Design the last gear of a track drive: it turns the sprocket shaft at a fifth of the layshaft's speed.

- Driving pinion: module 2, 11 teeth, 20 degrees, profile shift +0.4, hardened. Centre distance 66 mm.
- Datum: the shoulder on the output shaft, 36 mm in diameter. From it the seat runs 26 mm, at 32.04 mm diameter, with a 10 mm wide key whose top is 19.0 mm from the axis.
- The pinion's teeth reach from 2 mm behind the shoulder to 28 mm in front of it. Another gear's face lies at 28 mm.
- The case wall is 58.9 mm from the axis at its nearest.

Torque is 175 N m continuous and 440 N m at the peak, in both directions, in oil. Quantity: 600 a year.

Five times 11 teeth is 55. The standard centre distance is already 2 × (11 + 55) / 2 = 66 mm, so the wheel's shift must be −0.4 to cancel the pinion's. The outside diameter is then 112.4 mm, which clears the case by over 2 mm.

The face fills the 26 mm seat. The pinion overlaps it by 2 mm at each end, so small axial errors cost no contact width. At the peak the teeth carry 440 / 0.055 = 8.0 kN. With a form factor of about 0.38 the root stress is 8,000 / (26 × 2 × 0.38) = 405 MPa, so I use 16MnCr5, hobbed and case-hardened.

The bore is 32.00 mm. Its 0.04 mm interference gives about 117 MPa of pressure, and at a friction of 0.12 the fit carries some 500 N m. The key backs it. A plain disc without hub or web is the simplest blank to turn.

The part in FreeCAD (millimetres):

```python
"""Output wheel. Its axis is z; the shaft's shoulder lies at z = 20, and the seat runs from there to z = -6."""

import FreeCAD as App
import Part
from FreeCAD import Vector
from math import acos, cos, degrees, pi, radians, sin, tan

low_gear = dict(module=2, pinion=11, wheel=55, shift=0.4)
backlash = 0.1
low_wheel_z = (-6, 20)
wheel_key = (10, 8, 22, 7, 32)


def polar(r, angle):
    return r * cos(radians(angle)), r * sin(radians(angle))


def revolved(points):
    """Revolves a half section of (x, z) about z."""
    wire = Part.makePolygon([Vector(x, 0, z) for x, z in points + points[:1]])
    return Part.Face(wire).revolve(Vector(0, 0, 0), Vector(0, 0, 1), 360)


def key_floor(height, d):
    return d / 2 - {5: 3, 6: 3.5, 7: 4, 8: 5}[height]


def key_roof(height, d):
    return key_floor(height, d) + height + 0.3


def spline(points):
    curve = Part.BSplineCurve()
    curve.interpolate(points)
    return curve.toShape()


def gear_outline(module, teeth, shift):
    """Involute spur gear, 20 degrees, with a tooth on +x."""
    pitch, angle = module * teeth / 2, radians(20)
    base, tip, root = pitch * cos(angle), pitch + module * (1 + shift), pitch - module * (1.25 - shift)

    def involute(r):
        return tan(acos(base / r)) - acos(base / r)

    def half(r):
        return degrees((pi / 2 + 2 * shift * tan(angle) - backlash / module) / teeth
                       + involute(pitch) - involute(max(r, base)))

    foot = root + 0.3 * module
    radii = [foot + (tip - foot) * k / 4 for k in range(5)]
    heel, step, edges = half(foot) + degrees(0.24 * module / root), 360 / teeth, []
    for k in range(teeth):
        def at(r, a):
            return Vector(*polar(r, k * step + a), 0)

        def flank(s):
            return [at(root, s * heel),
                    at(root + 0.09 * module, s * (0.3 * heel + 0.7 * half(foot)))] + [at(r, s * half(r)) for r in radii]

        edges += [spline(flank(-1)),
                  Part.Arc(at(tip, -half(tip)), at(tip, 0), at(tip, half(tip))).toShape(),
                  spline(flank(1)[::-1]),
                  Part.Arc(at(root, heel), at(root, step / 2), at(root, step - heel)).toShape()]
    return Part.Face(Part.Wire(edges))


z0, z1 = low_wheel_z
width, height, d = wheel_key[0], wheel_key[1], wheel_key[4]
edge = 0.5  # chamfer of the tooth tips and the bore
over = 1.0  # overlap of the cutting shapes

# Toothed body, with the tips chamfered by the blank's cones;
# the blank is drawn on -x, so that its seam falls in a tooth gap
tip = low_gear["module"] * (low_gear["wheel"] + 2 - 2 * low_gear["shift"]) / 2
blank = revolved([(0, z0), (-(tip - edge), z0), (-(tip + over), z0 + edge + over),
                  (-(tip + over), z1 - edge - over), (-(tip - edge), z1), (0, z1)])
teeth = gear_outline(low_gear["module"], low_gear["wheel"], -low_gear["shift"])
teeth.translate(Vector(0, 0, z0 - over))
wheel = blank.common(teeth.extrude(Vector(0, 0, z1 - z0 + 2 * over)))

# Chamfered bore
bore = revolved([(0, z0 - over), (d / 2 + edge + over, z0 - over), (d / 2, z0 + edge),
                 (d / 2, z1 - edge), (d / 2 + edge + over, z1 + over), (0, z1 + over)])
wheel = wheel.cut(bore)

# Hub keyway
keyway = Part.makeBox(key_roof(height, d), width, z1 - z0 + 2 * over, Vector(0, -width / 2, z0 - over))
result = wheel.cut(keyway)
Part.show(result)
```
